A spray lance swings by hand from level to upright and stays where it is put. You are designing its hub. Datum: the pivot's axis, with z = 0 on the friction face.

- A friction ring, 42 mm inside and 56 mm outside, is bonded to the fixed plate at z = 0.
- An M10 stud passes along the axis. Its lever clamps the hub through a 48 mm washer with 580 N.
- A fixed 6 mm pin stands 17 mm below the axis. It has to pass right through the hub to key the washer, and should end the lance's 90° of travel.
- The lance's spring joint has an M12 stud, 16 mm long, square to the pivot.

The lance weighs on the pivot with 3.5 N m. A knock can bring 14 N m. Wet with chlorine mist; 40 a year.

Start with the pin. An arc slot at 17 mm radius, 7.5 mm wide, lets it through. The slot's centre line spans 85°, and the pin's play at both ends adds 5°, which makes the 90°. Its outer edge lies at 20.75 mm, just inside the friction ring's bore, so the ring keeps its whole face.

A knock of 14 N m puts 14 / 0.017 = 820 N on the pin. Over 24 mm of thickness that is under 6 MPa, so aluminium will do: 6061-T6, turned to 70 mm, then milled and anodised.

The thickness of 24 mm leaves 6 mm of metal on each side of the M12 thread. The thread enters from a flat 33 mm from the axis, which gives the joint a square seat and stays clear of the ring's 28 mm radius. It is 19 mm deep for the 16 mm stud. The 10.2 mm bore runs on the M10 stud.

The part in build123d (millimetres):

```python
"""Lance hub. The friction face lies on z = 0; the flat at +x takes the breakaway spring."""

from build123d import *

UP = (Align.CENTER, Align.CENTER, Align.MIN)
DOWN = (Align.CENTER, Align.CENTER, Align.MAX)
PITCH = {3: 0.5, 4: 0.7, 5: 0.8, 6: 1, 10: 1.5, 12: 1.75, 16: 2}
EDGE = 0.5  # lead-in chamfer
LANCE_HUB_D, LANCE_HUB_T, LANCE_HUB_BORE, LANCE_HUB_FLAT, LANCE_HUB_TAP = 70, 24, 10.2, 33, 19
STOP_PIN_R = 17
STOP_GROOVE_W = 7.5
STOP_GROOVE = (182.5, 267.5)


def drilled(d, depth):
    Cylinder(d / 2, depth, align=DOWN, mode=Mode.SUBTRACT)


def tapped(d, depth):
    """A blind thread, with its core hole three pitches deeper."""
    drilled(d, depth)
    drilled(d - PITCH[d], depth + 3 * PITCH[d])


with BuildPart() as hub:
    Cylinder(LANCE_HUB_D / 2, LANCE_HUB_T, align=UP)
    Hole(LANCE_HUB_BORE / 2)
    chamfer(hub.edges().filter_by(GeomType.CIRCLE), EDGE)
    with BuildSketch():
        SlotArc(CenterArc((0, 0), STOP_PIN_R, STOP_GROOVE[0], STOP_GROOVE[1] - STOP_GROOVE[0], mode=Mode.PRIVATE), STOP_GROOVE_W)
        with Locations((LANCE_HUB_FLAT, 0)):
            Rectangle(LANCE_HUB_D, LANCE_HUB_D, align=(Align.MIN, Align.CENTER))
    extrude(amount=LANCE_HUB_T, both=True, mode=Mode.SUBTRACT)
    with Locations(Location((LANCE_HUB_FLAT, 0, LANCE_HUB_T / 2), (0, 90, 0))):
        tapped(12, LANCE_HUB_TAP)

result = hub.part
```
